- Column that holds a turbomolecular pump's motor and bearings and reaches up into its hollow rotor, at 27,000 rpm; 120 a year.
- Datum: pump axis, underside of the pump's base at z = 0. The base has a 90 mm bore.
- Rotor: 96 mm bore down to z 128, wider below; hub face at z 175.
- Upper bearing 32 x 9 mm, from z 155. The rotor passes its critical speed during run-up.
- Upper bearing's cap: 80 mm across, seated at z 164; three M4 screws on a 62 mm circle.
- Motor stator 70 x 40 mm, top at z 0; windings reach 12 mm past each end. Leads leave at the rear, z 30.
- Sensor board: 64 mm across, hung over the winding from a face at z 54; three M3 screws on a 52 mm circle.
- Lower bearing carrier: 70 mm spigot, 88 mm flange at z -81; three M4 screws on an 80 mm circle.
- Water jacket: 110 mm bore, z -81 to -5; ports at z -70 and -15 on the right, seen from the front. Six M6 screws on a 146 mm circle pass up through it into the base.
- Oil cup: M100 x 2 thread below z -83.
- Remove 250 W with 2 L/min of water.
- Return 6 mL/min of oil from upper to lower bearing, past the motor.

Heat has to pass from the stator to the water, so the housing is one piece of 6061, turned and then drilled and milled. The stator is bonded into a 70 mm bore. Round that bore run two water channels about 5 mm deep, one beside the stator and one below it, joined by a gap opposite the ports, so the water goes right round.

The column is 89.9 mm across and clears the rotor by 3 mm. The upper bearing sits in a bore 0.2 mm over its size and floats in an O-ring, which damps the rotor at its critical speed.

Oil leaving that bearing is caught in a gutter of 40 mm diameter. Two 5 mm bores lead it down at 40 mm radius, leaving 2.5 mm of wall to the stator and 7.5 mm to the water. Slanted 4 mm feeds then pour it over the lower bearing.

A 170 mm flange, 5 mm thick, is clamped between base and jacket.

The model, in FreeCAD:

```python
"""Spindle housing. The shaft's shoulder throws the upper bearing's oil into a gutter; two bores lead it past the motor, and their feeds pour it over the lower bearing."""

import math
import FreeCAD as App
import Part
from FreeCAD import Vector


class Screw:
    def __init__(self, size, length):
        self.size, self.length = size, length


class Thread:
    def __init__(self, d, pitch, length):
        self.d, self.pitch, self.length = d, pitch, length


class Ring:
    def __init__(self, bore, cord):
        self.bore, self.cord = bore, cord


class Bearing:
    def __init__(self, name, bore, outside, width):
        self.name, self.bore, self.outside, self.width = name, bore, outside, width


class Tube:
    def __init__(self, outside, bore, length):
        self.outside, self.bore, self.length = outside, bore, length


def polar(radius, angle):
    return radius * math.cos(math.radians(angle)), radius * math.sin(math.radians(angle))


def circle(diameter, count, start=0):
    return [polar(diameter / 2, start + 360 * k / count) for k in range(count)]


PITCH = {3: 0.5, 4: 0.7, 5: 0.8, 6: 1, 8: 1.25, 10: 1.5, 12: 1.75, 16: 2}
CLEAR = {3: 3.4, 4: 4.5, 5: 5.5, 6: 6.6, 8: 9, 10: 11, 12: 13.5}
SLIP = 0.1
RELIEF_DEPTH, RELIEF_WIDTH = 0.75, 2  # of the pitch
GROOVE_DEPTH, GROOVE_WIDTH = 0.76, 1.35  # of the cord
BOARD_SCREW = Screw(3, 10)
BOARD_TAP_L = 7
CENTRE = [(0, 0)]
SPINDLE_FLANGE_T, JACKET = 5, Tube(170, 110, 76)
JACKET_Z = -SPINDLE_FLANGE_T - JACKET.length
COLUMN_D = 90
COLUMN_H = 164
COLUMN_BORE = 30
JACKET_HOLES = circle(146, 6, 30)
JACKET_SCREW = Screw(6, 80)
JACKET_RING, JACKET_RING_Z = Ring(106, 2.65), (4, 72.5)
WATER_CHANNELS, WATER_ROOT, WATER_CROSSING = [(8, 36), (40, 69)], 100, 50.5
CUP_THREAD = Thread(100, 2, 18)
CUP_RING = Ring(101, 2.65)
UPPER_BEARING = Bearing("6002", 15, 32, 9)
UPPER_BEARING_Z = COLUMN_H - UPPER_BEARING.width
UPPER_DAMPER = Ring(UPPER_BEARING.outside, 2)
DAMPER_DEPTH = 1.65
UPPER_DAMPER_Z = UPPER_BEARING_Z + UPPER_BEARING.width / 2
CARRIER_D = 88
CARRIER_SPIGOT = 20
CARRIER_HOLES = circle(80, 3, 30)
CARRIER_SCREW = Screw(4, 16)
OIL_GUTTER, GUTTER_DRAIN_D, RETURN_D, RETURN_R, RETURN_ANGLES = Tube(40, 0, 10), 4, 5, 40, (0, 180)
OIL_GUTTER_Z, OIL_RETURNS = UPPER_BEARING_Z - 5 - OIL_GUTTER.length, [polar(RETURN_R, angle) for angle in RETURN_ANGLES]
GUTTER_DRAIN_FALL = RETURN_R - OIL_GUTTER.outside / 2  # at 45 degrees
GUTTER_DRAIN_L, RETURN_TOP = GUTTER_DRAIN_FALL * math.sqrt(2), OIL_GUTTER_Z - GUTTER_DRAIN_FALL + RETURN_D
SPINDLE_CAP = Tube(80, 20.6, 8)
SPINDLE_CAP_HOLES = circle(62, 3)
SPINDLE_CAP_SCREW = Screw(4, 12)
COLUMN_RIM = 3
STATOR = Tube(70, 34, 40)
OIL_FEED_D, OIL_FEED_Z, OIL_FEED_L = 4, JACKET_Z + CARRIER_SPIGOT + 4, (RETURN_R - STATOR.outside / 2) * math.sqrt(2)  # at 45 degrees
MOTOR_ROOM = Tube(66, 0, 54)
SENSOR_HOLES = circle(52, 3, 30)
LEAD_WAY = 8
LEAD_WAY_Z = 30
GROMMET_SEAT = 10
GROMMET_Y = 38.5


def turn(profile):
    """Revolves (radius, height) points about the Z axis."""
    points = [Vector(x, 0, z) for x, z in profile]
    face = Part.Face(Part.makePolygon(points + points[:1]))
    return face.revolve(Vector(0, 0, 0), Vector(0, 0, 1), 360)


def drill(d, z0, z1, at=CENTRE, on=App.Placement(), bore=0):
    tools = []
    for x, y in at:
        base, length = Vector(x, y, min(z0, z1)), abs(z1 - z0)
        tool = Part.makeCylinder(d / 2, length, base)
        if bore:
            tool = tool.cut(Part.makeCylinder(bore / 2, length, base))
        tools.append(tool.transformed(on.toMatrix()))
    return tools


def tap(size, face, depth, at=CENTRE):
    """A blind thread from the face, with its core hole two and a half pitches deeper."""
    pitch = PITCH[size]
    return (drill(size, face, face + depth, at)
            + drill(round(size - pitch, 1), face, face + depth + math.copysign(2.5 * pitch, depth), at))


def stud(thread, shoulder, way):
    """The profile of an outside thread, from the relief at its shoulder to the chamfer at its tip."""
    r, step, relief = thread.d / 2, RELIEF_DEPTH * thread.pitch, RELIEF_WIDTH * thread.pitch
    return [(x, shoulder + way * z) for x, z in ((r - step, 0), (r - step, relief), (r, relief + step), (r, thread.length - step), (r - step, thread.length))]


def groove_depth(ring):
    return round(GROOVE_DEPTH * ring.cord, 1)


def groove_width(ring):
    return round(GROOVE_WIDTH * ring.cord, 1)


def rim_groove(ring, z):
    return drill(ring.bore + 2 * ring.cord, z - groove_width(ring) / 2, z + groove_width(ring) / 2, bore=ring.bore)


def damper_groove(ring, z):
    """A turbo bearing floats in an O-ring, so that the rotor passes its critical speed early in the run-up."""
    return drill(ring.bore + 2 * DAMPER_DEPTH, z - groove_width(ring) / 2, z + groove_width(ring) / 2)


def plane(origin, x_dir, z_dir):
    return App.Placement(origin, App.Rotation(x_dir, z_dir.cross(x_dir), z_dir, "ZXY"))


def radial(angle, z=0):
    """A plane on the axis that looks outward at this angle; its y runs along the axis."""
    return plane(Vector(0, 0, z), Vector(*polar(1, angle + 90), 0), Vector(*polar(1, angle), 0))


def gutter_drain(angle):
    """A plane in the oil gutter's corner that looks outward and down; the drill comes in through the bearing's seat."""
    return plane(Vector(*polar(OIL_GUTTER.outside / 2, angle), OIL_GUTTER_Z), Vector(*polar(1, angle + 90), 0), Vector(*polar(1, angle), -1))


def oil_feed(angle):
    """A plane on the motor's bore, under the winding, that looks outward and up; the drill comes in through the open foot."""
    return plane(Vector(*polar(STATOR.outside / 2, angle), OIL_FEED_Z), Vector(*polar(1, angle + 90), 0), Vector(*polar(1, angle), 1))


rim = COLUMN_H + COLUMN_RIM
body, column, land = (JACKET.bore - SLIP) / 2, (COLUMN_D - SLIP) / 2, JACKET_Z - groove_depth(CUP_RING)
seat, ledge, skirt, foot = UPPER_BEARING.outside / 2 + SLIP, UPPER_BEARING_Z - SLIP, CARRIER_D / 2 + 0.5, land - CUP_THREAD.length
piece = turn([(skirt, foot), *stud(CUP_THREAD, land, -1)[::-1], (CUP_THREAD.d / 2, land), (CUP_THREAD.d / 2, JACKET_Z), (body, JACKET_Z),
              (body, -SPINDLE_FLANGE_T), (JACKET.outside / 2, -SPINDLE_FLANGE_T), (JACKET.outside / 2, 0), (column, 0), (column, rim - 2),
              (column - 2, rim), (seat, rim), (seat, ledge), (seat - 2.5, ledge), (seat - 2.5, UPPER_BEARING_Z - 5),
              (OIL_GUTTER.outside / 2, UPPER_BEARING_Z - 5), (OIL_GUTTER.outside / 2, OIL_GUTTER_Z), (COLUMN_BORE / 2, OIL_GUTTER_Z),
              (COLUMN_BORE / 2, MOTOR_ROOM.length), (MOTOR_ROOM.outside / 2, MOTOR_ROOM.length),
              (MOTOR_ROOM.outside / 2, 0), (STATOR.outside / 2, 0), (STATOR.outside / 2, JACKET_Z), (skirt, JACKET_Z)])
cuts = drill(SPINDLE_CAP.outside, COLUMN_H, rim)  # the register that centres the cap on the bearing's seat
cuts += damper_groove(UPPER_DAMPER, UPPER_DAMPER_Z)
for z in JACKET_RING_Z:
    cuts += rim_groove(JACKET_RING, JACKET_Z + z)
for z0, z1 in WATER_CHANNELS:
    cuts += drill(JACKET.bore, JACKET_Z + z0, JACKET_Z + z1, bore=WATER_ROOT)
# water crosses from the lower channel to the upper one opposite the ports
cuts.append(Part.makeBox(JACKET.bore - WATER_CROSSING, 60, WATER_CHANNELS[1][0] - WATER_CHANNELS[0][1],
                         Vector(-JACKET.bore, -30, JACKET_Z + WATER_CHANNELS[0][1])))
cuts += drill(CLEAR[JACKET_SCREW.size], -SPINDLE_FLANGE_T, 0, JACKET_HOLES)
cuts += drill(RETURN_D, JACKET_Z, RETURN_TOP, OIL_RETURNS)
for angle in RETURN_ANGLES:
    cuts += drill(GUTTER_DRAIN_D, -GUTTER_DRAIN_D, GUTTER_DRAIN_L, on=gutter_drain(angle))
    cuts += drill(OIL_FEED_D, -OIL_FEED_D, OIL_FEED_L, on=oil_feed(angle))
cuts += drill(LEAD_WAY, 0, COLUMN_D, on=radial(90, LEAD_WAY_Z))
cuts += drill(GROMMET_SEAT, GROMMET_Y, COLUMN_D, on=radial(90, LEAD_WAY_Z))
cuts += tap(CARRIER_SCREW.size, JACKET_Z, 10, CARRIER_HOLES)
cuts += tap(SPINDLE_CAP_SCREW.size, COLUMN_H, -10, SPINDLE_CAP_HOLES)
cuts += tap(BOARD_SCREW.size, MOTOR_ROOM.length, BOARD_TAP_L, SENSOR_HOLES)
for tool in cuts:
    piece = piece.cut(tool)

result = piece.removeSplitter()
Part.show(result)
```
